At the tip of each drone arm two motors sit back to back on one vertical axis, and each needs a seat on its own side of the arm. Take the motor axis at the arm's mid-depth as datum. The arm is a bar 9 mm wide and 9.5 mm deep; it comes in from one side, ends 4 mm past the axis and has a 3.4 mm vertical hole 17.5 mm before it. This part carries one motor.

Each motor has four M2 threads, 2.6 mm deep, on a 12 mm circle at 45° to the arm, tightened to 0.07 N m on 4.5 mm washers. Its bell, 24.5 mm across, turns from 4.8 mm above the seat, and its 3 mm shaft ends 0.2 mm short of the seat. Together the motors lift with 12 N, and each twists with up to 0.08 N m. 180 are needed a year.

One shape should serve above and below, so I split the mount at the arm's mid-depth and make both halves the same. A 3 mm peg on one side and its hole on the other locate them when one is turned over. Three M3 bolts close them: one through the arm's hole, two in bosses beyond the motor axis.

Each half has a pocket for half the arm's depth. One side wall is 0.25 mm short, so the jaws close on the arm before they meet.

The motor screws enter from the joint face through deep counterbores that leave 2.5 mm under their washers. At 0.07 N m a screw pulls about 175 N, or 15 MPa under its washer, which PETG bears. The part prints with the motor's seat on the bed, so the seat comes out flat and the peg points up.

The part in CadQuery (millimetres):

```python
"""Mount half."""

import math
import cadquery as cq

M3_CLEAR, M2_CLEAR = 3.4, 2.3
MOTOR_WASHER_D = 4.5
LEAD_IN, LAYER = 0.4, 0.25
SLIP = 0.15  # each side of the arm in its pocket
INNER_BOLT_R = 25.0
MOUNT_BOLT_R = 127.5
MOTOR_R = 145.0
STRUT_WIDTH, STRUT_DEPTH, STRUT_END = 9.0, 9.5, 124.0  # the arm; its end is measured from its inner bolt
MOUNT_HALF, MOUNT_TAIL, MOUNT_TAPER = 9.75, 22.5, 9.5
BOSS_X, BOSS_Y, BOSS_RADIUS = 15.5, 7.25, 3.6
JAW_FROM = 13.0
MOTOR_CIRCLE, MOTOR_GRIP = 12.0, 2.5  # four M2 on a 12 mm circle
PEG_X, PEG_Y, PEG_D, PEG_HEIGHT = 9.7, 5.2, 3.0, 2.5
MOUNT_BOLTS = [(MOUNT_BOLT_R - MOTOR_R, 0), (BOSS_X, BOSS_Y), (BOSS_X, -BOSS_Y)]


def sin(degrees):
    return math.sin(math.radians(degrees))


def cos(degrees):
    return math.cos(math.radians(degrees))


def tan(degrees):
    return math.tan(math.radians(degrees))


def lead_in(width, length):
    """The cutter that chamfers both lips of a slot whose mouth faces down, running from x = 0 towards -x."""
    return (
        cq.Workplane("YZ")
        .polyline([
            (width / 2 + LEAD_IN, 0),
            (width / 2, LEAD_IN),
            (-width / 2, LEAD_IN),
            (-width / 2 - LEAD_IN, 0),
        ])
        .close()
        .extrude(-length)
    )


shoulder = (BOSS_X - BOSS_RADIUS * sin(MOUNT_TAPER), BOSS_Y + BOSS_RADIUS * cos(MOUNT_TAPER))
tail = (-MOUNT_TAIL, shoulder[1] - (shoulder[0] + MOUNT_TAIL) * tan(MOUNT_TAPER))
throat = (BOSS_X + BOSS_RADIUS * cos(70), BOSS_Y - BOSS_RADIUS * sin(70))
throat_radius = throat[1] / sin(70)
throat_bottom = throat[0] + throat_radius * cos(70) - throat_radius
pocket_end = INNER_BOLT_R + STRUT_END - MOTOR_R + 2 * SLIP

half = (
    cq.Workplane("XY")
    .moveTo(*shoulder)
    .lineTo(*tail)
    .lineTo(tail[0], -tail[1])
    .lineTo(shoulder[0], -shoulder[1])
    .threePointArc((BOSS_X + BOSS_RADIUS, -BOSS_Y), (throat[0], -throat[1]))
    .threePointArc((throat_bottom, 0), throat)
    .threePointArc((BOSS_X + BOSS_RADIUS, BOSS_Y), shoulder)
    .close()
    .extrude(MOUNT_HALF)
    .edges("|Z").edges("<X").fillet(3)
    .faces(">Z").edges().chamfer(0.3)
)

# pocket for the arm's tip, open to the sides at the tail
pocket = (
    cq.Workplane("XY")
    .box(MOUNT_TAIL, STRUT_WIDTH + 2 * SLIP, STRUT_DEPTH / 2, centered=(False, True, False))
    .translate((pocket_end - MOUNT_TAIL, 0, 0))
)
jaws = (
    cq.Workplane("XY")
    .box(MOUNT_TAIL, 2 * STRUT_WIDTH, STRUT_DEPTH / 2, centered=(False, True, False))
    .translate((-JAW_FROM - MOUNT_TAIL, 0, 0))
)
half = (
    half.cut(pocket)
    .cut(jaws)
    .cut(lead_in(STRUT_WIDTH + 2 * SLIP, MOUNT_TAIL).translate((pocket_end, 0, 0)))
)

# one wall stands a layer short, so that the jaws close on the arm before they meet
half = half.cut(
    cq.Workplane("XY")
    .box(2 * MOUNT_TAIL, MOUNT_TAIL, LAYER, centered=False)
    .translate((PEG_X - PEG_D - 2 * MOUNT_TAIL, 0, 0))
)

top = cq.Workplane("XY", origin=(0, 0, MOUNT_HALF))
half = half.copyWorkplane(top).pushPoints(MOUNT_BOLTS).hole(M3_CLEAR)
half = (
    half.copyWorkplane(cq.Workplane("YX"))  # faces down
    .polarArray(MOTOR_CIRCLE / 2, 45, 360, 4)
    .cboreHole(M2_CLEAR, MOTOR_WASHER_D + 2 * SLIP, MOUNT_HALF - MOTOR_GRIP)
)
half = half.copyWorkplane(top).pushPoints([(0, 0)]).hole(5)  # clears the shaft's end

# a peg and its hole locate two halves on each other
half = half.cut(
    cq.Workplane("XY").center(PEG_X, -PEG_Y).circle(PEG_D / 2 + 0.15).extrude(PEG_HEIGHT + 0.5)
)
peg = (
    cq.Workplane("XY")
    .center(PEG_X, PEG_Y)
    .circle(PEG_D / 2)
    .extrude(-PEG_HEIGHT)
    .faces("<Z").edges().chamfer(0.5)
)

result = half.union(peg)
```
